Six of these go into each cabinet, 600 a year. In pairs they carry three steel plates, 400 x 480 x 20 mm, between the two side sills of a welded frame. The sills' inner faces are 490 mm apart, and the sills reach from 20 to 120 mm above the floor. The sills' long edges are rounded to 6 mm. The two members of a pair lie 160 mm either side of the plate's middle.

The hardest-worked pair stands under a robot's pedestal. When the arm's brakes catch it, one member takes 1.8 kN at mid-span. Any tilt here is magnified at the tool, 1.3 m out, so stiffness matters more than strength.

A thin sheet closes the frame from below, so the undersides must lie flush with the sills'. The plates' tops mustn't rise above the sills.

Stiffness at little weight asks for a closed section. I take 60 x 60 x 3 mm square tube in S235, sawn to 490 mm and left without holes.

Under 1.8 kN at mid-span it sags 0.06 mm, and the stress is 1800 x 490 / 4 / 11 700 mm³ = 19 MPa. A 40 mm tube with the same wall would be strong enough too, but would sag 0.2 mm, which shows at the tool.

With its underside flush at 20 mm, the tube ends at 80 and the plate's top at 100 mm, 20 mm below the sills' edge. The flat top gives the plate a wide seat, and the square ends meet the sills for a weld all round. Only along the underside does the sill's rounded edge leave a groove, 6 mm wide at its mouth; the weld fills it and is ground flush, so that the sheet lies flat.

CAD program (build123d, mm):

```python
"""Cross tube, along x. The origin is at its middle, 50 mm above the floor."""

import math
from build123d import *

WIDTH = 590
TUBE_T = 3
TUBE_R = 6
SILL_W = 50
CROSS = 60


def outline(corners):
    """A face through corners (x, y) or (x, y, radius)."""
    edges, ends = [], []
    for before, here, after in zip([corners[-1], *corners], corners, [*corners[1:], corners[0]]):
        p, r = Vector(*here[:2]), here[2] if len(here) > 2 else 0
        if not r:
            ends.append((p, p))
            continue
        a, b = (Vector(*before[:2]) - p).normalized(), (Vector(*after[:2]) - p).normalized()
        half = math.acos(a.dot(b)) / 2
        ends.append((p + a * (r / math.tan(half)), p + b * (r / math.tan(half))))
        edges.append(Edge.make_three_point_arc(ends[-1][0], p + (a + b).normalized() * (r / math.sin(half) - r), ends[-1][1]))
    edges += [Edge.make_line(p[1], q[0]) for p, q in zip(ends, [*ends[1:], ends[0]]) if (p[1] - q[0]).length > 1e-6]
    face = Face(Wire.combine(edges)[0])
    return face if face.normal_at().Z > 0 else -face


def oblong(length, width, r=0, at=(0, 0)):
    return outline([(at[0] + a * length / 2, at[1] + b * width / 2, r) for a, b in ((-1, -1), (1, -1), (1, 1), (-1, 1))])


def finished(piece):
    """The solid, with a note of its turned section and drilled holes; this tube has neither."""
    part = piece.part
    part.profile, part.holes = getattr(piece, "section", None), getattr(piece, "holes", [])
    return part


def tube_section(width, height, wall=TUBE_T, r=TUBE_R):
    return oblong(width, height, r).cut(oblong(width - 2 * wall, height - 2 * wall, r - wall)).face()


with BuildPart() as tube:
    extrude(Plane.YZ * tube_section(CROSS, CROSS), WIDTH / 2 - SILL_W, both=True)

result = finished(tube)
```
